- Ties a stainless water manifold to a robot's rear bulkhead. One stands near each end of the manifold, and both are to be the same piece.
- Bulkhead: 12 mm plate with four 13.5 mm holes on a square of 136 mm. M12 × 25 screws come through from the far side and are tightened from there alone.
- Right-hand place: a 133 mm stainless tube passes through the centre and is to be joined to it.
- Left-hand place: two upright stainless plates, 10 mm thick and 140 mm high, are to be joined on, 52 mm to each side of the centre.
- Load: hose drag of 15 kN, which may fall almost wholly on one flange, pulling away from the bulkhead.
- Wet, outdoors.
- 80 a year.

A flat plate with threads of its own lets the screws be tightened from one side. I cut it by laser from 304, to weld to the stainless tube and plates without a mixed joint, then drill and tap it.

It is 15 mm thick. The screws reach 13 mm into it, more than one diameter. If one flange takes all 15 kN, each M12 carries 3.75 kN, or 44 MPa.

The outline is 172 mm square with 16 mm corner radii, which leaves 18 mm from each thread's centre to the edge. The central hole is 134.5 mm: 133 mm stainless tube is commonly sold to ±0.75% and may measure 134 mm, 0.7 mm more than a hole of 133.3 mm would take. At 134.5 mm any such tube slips in before welding.

The left place needs no hole, but the two uprights still find solid metal above and below it, so one shape serves both.

The part in CadQuery (millimetres):

```python
"""Header flange. One at each end of the header takes the hoses' drag to the bulkhead."""

import cadquery as cq

MAIN_D, MAIN_SLIP = 133, 1.5  # the tube is sold to 0.75% and may measure 134
HEADER_BOLTS = [(x, y) for x in (-68, 68) for y in (-68, 68)]
HEADER_FLANGE_T = 15

result = (
    cq.Workplane("XY")
    .rect(2 * 86, 2 * 86)
    .extrude(HEADER_FLANGE_T)
    .edges("|Z")
    .fillet(16)
    .cut(cq.Workplane("XY").circle((MAIN_D + MAIN_SLIP) / 2).extrude(HEADER_FLANGE_T))
    .cut(cq.Workplane("XY").pushPoints(HEADER_BOLTS).circle(12 / 2).extrude(HEADER_FLANGE_T))
)
```
